Fingers must not reach a fan's blades from behind, and air must. This guard also carries the wire guard in front.

Datum: the shaft's axis on the motor case's front face; distances run forward.
- Case: flat, 70 mm wide and round below, from y = 22.5 down to -50.5 mm, with 2.9 mm screws at (±28, -12) and (±14, 14.5) mm. A 14 mm bearing and two M4 nuts at x = ±19 mm stand through the face. Eleven upright cooling slots, 2.2 x 20 mm, lie 4.6 mm apart round y = -24 mm. The case's sprue leaves a stub of up to 0.5 mm on the face at (0, 14) mm. A pocket in the face at (25, 9) mm, 1 mm deep, takes the stub of this guard's sprue.
- Propeller: 74 mm radius, from 16 to 50 mm forward.
- Front guard: ends in a ring of 2 mm wire, 96.1 mm mean radius, centred 28 mm forward. Three steel tabs on it, at 91.5 mm radius, have their backs 29 mm forward and take 2.9 mm screws from behind.
- The front guard is pushed in by hand, must not rattle, and comes out again for cleaning after its screws are undone.
- The 12 mm test finger must not pass.
- People lift the fan by its rim: 10 N.
- 200,000 a year.

The finger sets the number of ribs. With 54, the widest gap, near the rim, is under 9 mm. The ribs are 1.7 mm thick at the back and widen a little forward, as draft. They are as deep as the 4 mm hub plate at their roots and taper outward. A ring at 84 mm radius ties them together.

Polypropylene suits thin ribs and catches that must give. The whole guard is one moulding.

The rim, 200 mm across, has a ledge for the wire ring and six catches over it. They overlap the ring by 0.5 mm, so it snaps past. Their undersides slope at 45°, which centres the ring and lets it be pulled out again. Since a catch that slopes can't lock, three bosses take the screws into the tabs.

A catch over a ledge would normally need a slide in the mould. Here a window through the ledge under each one lets the mould reach it straight.

The hub plate repeats the case's cooling slots and clears the bearing and nuts.

CAD program (CadQuery, mm):

```python
"""Rear guard. z runs forward along the shaft's axis from the mouth of the rim, so the case's front face is at z = -34; y is up."""

import math
import cadquery as cq

DRAFT = 1
SPOKES = 54
WIRE_D = 1.3
WIRE_PATH = [(0, 34.8), (94.5, 17.3), (94.5, -6.8)]  # corners of a spoke: radius, z
WELD_SINK = 0.03  # crossings are resistance welded
THICK_RING = 2
OUTER_RING_R = WIRE_PATH[-1][0] + (WIRE_D + THICK_RING) / 2 - WELD_SINK
LOCKS, LOCK_R, LOCK_BOSS_D = 3, 91.5, 6.4  # screws from behind the rim hold the front guard by welded tabs
RIM_R, RIM_H, RIM_T, RIM_ROUND, LEDGE_Z = 100, 9, 2.2, 0.8, -7
CATCHES, CATCH_W, CATCH_R, WINDOW_R = 6, 8, 96.6, 94.8
CATCH_Z = LEDGE_Z + THICK_RING / 2 * (1 + math.sqrt(2)) + OUTER_RING_R - CATCH_R  # its 45 degree face lies on the outer ring, centres it and lets it be pulled out
LOCK_Z = LEDGE_Z + THICK_RING - WELD_SINK
RIB_W, RIB_RING_R, BASKET_BEND = 1.7, 84, 10
PLATE_R, PLATE_Z, PLATE_T = 36, -34, 4  # the ribs are as deep as the plate at their roots, and taper outward
BASKET_OUT = [(0, PLATE_Z), (55, PLATE_Z), (86.7, -29.4), (94.2, LEDGE_Z - 1)]
BASKET_IN = [(0, PLATE_Z + PLATE_T), (55, PLATE_Z + PLATE_T), (84, -26.3), (91.8, LEDGE_Z + 1)]
STUD_X = 19
CASE_W = 70
CASE_BOTTOM = -50.5
CASE_SCREWS, TOP_SCREWS = [(-28, -12), (28, -12)], [(-14, 14.5), (14, 14.5)]
GUARD_SCREWS = CASE_SCREWS + TOP_SCREWS
VENT_PITCH = 4.6
VENT_W = 2.2
VENT_L = 20
VENT_Y = -24
FRONT_VENTS = range(-5, 6)
BEARING_HOLE = 17
CASE_SPRUE = (0, 14)
SPRUE_POCKET, SPRUE_ROOM = 6, 1  # each sprue leaves a stub of up to 0.5, which stands free in a pocket of the other piece


def turned(*points):
    """A solid of revolution about z, from its corners (radius, z)."""
    return cq.Workplane("XZ").polyline(points).close().revolve(360, (0, 0, 0), (0, 1, 0))


def rib(length, low, high, width):
    """A rib along x that is width thick at z = low and thickens toward z = high by its draft."""
    root = width + abs(high - low) * 0.021
    return (
        cq.Workplane("YZ", origin=(-length / 2, 0, 0))
        .polyline([(-width / 2, low), (width / 2, low), (root / 2, high), (-root / 2, high)])
        .close()
        .extrude(length)
    )


def bowl(path, radius):
    (end_r, end_z), low = path[-1], path[0][1]
    bends = cq.selectors.BoxSelector((1, low - 1, -1), (end_r - 1, end_z - 1, 1))
    profile = cq.Sketch().polygon([*path, (0, end_z), path[0]]).vertices(bends).fillet(radius)
    return cq.Workplane("XZ").placeSketch(profile).revolve(360, (0, 0, 0), (0, 1, 0))


def around(part, radius, count, start=0):
    """Copies of a part, evenly spaced and turned about z."""
    return (
        cq.Workplane("XY")
        .polarArray(radius, start, 360, count)
        .eachpoint(lambda loc: part.val().moved(loc))
    )


def catch_windows():
    """What lies under the sloped faces of the catches: the mould reaches them through the ledge."""
    window = turned(
        (WINDOW_R, -RIM_H - 1),
        (inner + 0.1, -RIM_H - 1),
        (inner, CATCH_Z + CATCH_R - inner),
        (CATCH_R - 0.2, CATCH_Z + 0.2),
        (WINDOW_R + 0.1, CATCH_Z + 0.2),
    ).intersect(rib(20, CATCH_Z, -RIM_H - 1, CATCH_W + 0.4).translate((RIM_R, 0, 0)))
    return around(window, 0, CATCHES, 90)


inner, centre = RIM_R - RIM_T, CASE_BOTTOM + CASE_W / 2

ribs = around(rib(65, PLATE_Z - 1, LEDGE_Z, RIB_W), 65, SPOKES, 90)
rib_ring = turned(
    (RIB_RING_R - 0.7, PLATE_Z), (RIB_RING_R + 0.7, PLATE_Z), (RIB_RING_R + 0.9, -18), (RIB_RING_R - 0.9, -18)
)
# hub plate
guard = (
    cq.Workplane("XY", origin=(0, centre / 2, PLATE_Z - 1))
    .slot2D(2 * PLATE_R - centre, 2 * PLATE_R, 90)
    .extrude(PLATE_T + 2, taper=-DRAFT)
    .union(ribs)
    .union(rib_ring)
    .intersect(bowl(BASKET_OUT, BASKET_BEND + 2))
)

# rim band and its ledge
band = (
    cq.Sketch()
    .polygon([
        (88, -RIM_H), (RIM_R - 0.2, -RIM_H), (RIM_R, 0), (inner, 0),
        (inner - 0.2, LEDGE_Z), (88, LEDGE_Z), (88, -RIM_H),
    ])
    .vertices(cq.selectors.NearestToPointSelector((RIM_R - 0.2, -RIM_H, 0)))
    .fillet(1.5)
    .reset()
    .vertices(">Y")
    .fillet(RIM_ROUND)
    .reset()
)
rim = cq.Workplane("XZ").placeSketch(band).revolve(360, (0, 0, 0), (0, 1, 0))
guard = guard.union(rim).cut(bowl(BASKET_IN, BASKET_BEND))

catch = turned(
    (CATCH_R, LEDGE_Z + 0.5), (inner + 0.5, LEDGE_Z + 0.5), (inner + 0.5, -1), (inner, -1), (CATCH_R, CATCH_Z + 0.6)
).intersect(rib(20, 0, LEDGE_Z, CATCH_W).translate((RIM_R, 0, 0)))
guard = guard.union(around(catch, 0, CATCHES, 90)).cut(catch_windows())

# seats of the front guard's tabs
lock_boss = turned((0, -RIM_H), (LOCK_BOSS_D / 2, -RIM_H), (LOCK_BOSS_D / 2 - 0.1, LOCK_Z), (0, LOCK_Z))
lock_hole = turned((0, -RIM_H), (1.75, -RIM_H), (1.65, LOCK_Z), (0, LOCK_Z))
guard = guard.union(around(lock_boss, LOCK_R, LOCKS)).cut(around(lock_hole, LOCK_R, LOCKS))

openings = (
    cq.Workplane("XY", origin=(0, 0, PLATE_Z))
    .pushPoints([(k * VENT_PITCH, VENT_Y) for k in FRONT_VENTS])
    .slot2D(VENT_L, VENT_W, 90)
    .pushPoints([(0, 0)])
    .circle(BEARING_HOLE / 2)
    .pushPoints([(-STUD_X, 0), (STUD_X, 0)])
    .circle(5.5)  # clears the motor's nuts
    .pushPoints(GUARD_SCREWS)
    .circle(1.75)
    .extrude(PLATE_T, taper=DRAFT)
)
# clears the stub of the housing's sprue, so that the plate seats flat
sprue_pocket = turned(
    (0, 0), (SPRUE_POCKET / 2 + SPRUE_ROOM / 2, 0), (SPRUE_POCKET / 2, SPRUE_ROOM), (0, SPRUE_ROOM)
).translate((*CASE_SPRUE, PLATE_Z))

result = guard.cut(openings).cut(sprue_pocket)
```
